On a machine that draws in sand, an upright rod actuator moves the stylus. This part hangs the actuator on the travelling head. The datum is the rod's axis, at the top of the actuator's case.

- Case top: M4 threads 8 mm behind the axis, 14 either side, and one 50 mm in front. A round 18 mm end stands up through the middle.
- A plug 10 mm across enters the back of the case, 17 mm down. The socket stands 21.5 mm behind the axis.
- The head offers an upright face 26 mm behind the axis, with M5 bolts 26 either side, nominally 96 and 114 mm down.
- The height must adjust by 15 mm up or down, to set the drawing depth.
- Nothing may hang lower than 150 mm.
- If the stylus strikes something, the rod pushes up with the actuator's peak force, 300 N.
- Four a year.

A plate over the case and a leg down to the head make a simple angle, so the part is laser-cut from 4 mm 304 and bent once.

The leg's outer face lies at 26 mm and its inner face at 22, which just clears the socket. An 11 mm hole lets the plug through, and a 20 mm hole in the top clears the round end.

Two upright slots, 100 mm long, set the depth. They leave 19 mm of upward adjustment and more downward. The leg ends at 142 mm.

The 300 N push acts 24 mm from the leg's middle, so the leg carries 7.2 N m. Between the slots and at the edges 55 mm of its 66 mm width remain, and the stress is about 49 MPa.

Forward of the leg the top narrows to 42 mm, about the width of the case.

The part in CadQuery (millimetres):

```python
"""Stylus bracket."""

import cadquery as cq

CLEAR = {3: 3.4, 4: 4.5, 5: 5.5, 6: 6.6, 8: 9}
THICK = 4
HEAD_LEG_X = 90
HEAD_LEG_W = 66
HEAD_BOLT_Y = 26
CASE_W = 40
CAN_X = 38
CASE_SCREWS = [(-8, 14), (-8, -14), (50, 0)]
CLEVIS_HOLE = 20
LEAD_Z = -17
PLUG_HOLE = 11
STYLUS_X = 120
LIFT_W = 42
BOTH = (-1, 1)

STYLUS_BACK = HEAD_LEG_X + THICK - STYLUS_X


def actuator_bracket(back, width, drop, nose):
    """An angle whose top lies on the actuator's gear case; back is its outer face."""
    front = CAN_X + CASE_W / 2 + 1
    sheet = (
        cq.Workplane("XZ")
        .moveTo(front + 1, 0)
        .lineTo(back + 2 * THICK, 0)
        .tangentArcPoint((-THICK, -THICK))
        .lineTo(back + THICK, -drop)
        .lineTo(back, -drop)
        .lineTo(back, -THICK)
        .tangentArcPoint((2 * THICK, 2 * THICK))
        .lineTo(front + 1, THICK)
        .close()
        .extrude(width, both=True)
    )
    half = [(back - 1, width / 2), *([(-12, width / 2)] if width > LIFT_W else []), (front, LIFT_W / 2)]
    outline = (
        cq.Workplane("XY")
        .polyline(half + [(x, -y) for x, y in reversed(half)])
        .close()
        .extrude(2 * drop, both=True)
        .edges("|Z and >X")
        .fillet(nose)
    )
    plug_hole = (
        cq.Workplane("YZ", origin=(back, 0, LEAD_Z))
        .circle(PLUG_HOLE / 2)
        .extrude(THICK)
    )
    return (
        sheet.intersect(outline)
        .edges("|X and <Z")
        .fillet(3)
        .faces(">Z")
        .workplane(origin=(0, 0, 0))
        .hole(CLEVIS_HOLE, THICK)
        .pushPoints(CASE_SCREWS)
        .hole(CLEAR[4], THICK)
        .cut(plug_hole)
    )


slots = (
    cq.Workplane("YZ", origin=(STYLUS_BACK, 0, 0))
    .pushPoints([(side * HEAD_BOLT_Y, -86) for side in BOTH])
    .slot2D(100, CLEAR[5], 90)  # sets the stylus's depth
    .extrude(THICK)
)

result = actuator_bracket(STYLUS_BACK, HEAD_LEG_W, 142, 8).cut(slots)
```
